A window cleaning robot holds on to the glass by suction. Its air duct is an open channel closed by a flat cover, and this part seals the joint.

- The channel's wall follows a closed line with corners rounded by 6 mm. From the fan's axis, in mm, five corners lie at (-26.2, 36), (-26.2, 93), (-42, 93), (-42, 16) and (-14, -18). The other five follow in order, with both signs changed.
- The wall's top edge is 1.6 mm thick and lies within 1 mm of that line on either side.
- Between edge and cover there is a gap of 1 mm.
- The cover reaches at least 1.9 mm beyond the line on the outside.
- The duct is up to 3.4 kPa below the outside air, which is damp.
- The joint must seal although both faces are moulded and not quite flat.
- 100,000 a year.

Uneven moulded faces and a pressure of only 3.4 kPa call for something soft instead of a firm rubber ring, which would push the cover up between its fixings. Closed-cell foam does this, and a flat shape can be die cut from sheet. Open cells, squeezed as lightly as here, would let air through and soak up the damp.

The sheet is 1.5 mm thick. In the 1 mm gap it is squeezed by a third, so it can follow waves in either face and still touch.

The band is 3.6 mm wide, centred on the wall's line. It covers the 1.6 mm edge with about 1 mm to spare on each side, which allows for placing it by hand. It stays 0.1 mm inside the cover's narrowest overhang, so a wider band would stand out there.

It is cut as one closed loop, so there is no butt joint that could leak.

The part in build123d (millimetres):

```python
"""Duct gasket."""

from build123d import *

DUCT = [(-26.2, 36), (-26.2, 93), (-42, 93), (-42, 16), (-14, -18)]  # half of the duct wall's middle line
DUCT_R = 6
GASKET_W = 3.6
GASKET_T = 1.5


def both_ends(points):
    """The inside repeats after half a turn about the fan's axis."""
    return [*points, *[(-x, -y) for x, y in points]]


def duct(grow):
    with BuildSketch() as outline:
        Polygon(*both_ends(DUCT), align=None)
        fillet(outline.vertices(), DUCT_R)
        offset(amount=grow)
    return outline.sketch


with BuildPart() as gasket:
    with BuildSketch():
        add(duct(GASKET_W / 2))
        add(duct(-GASKET_W / 2), mode=Mode.SUBTRACT)
    extrude(amount=GASKET_T)

result = gasket.part
```
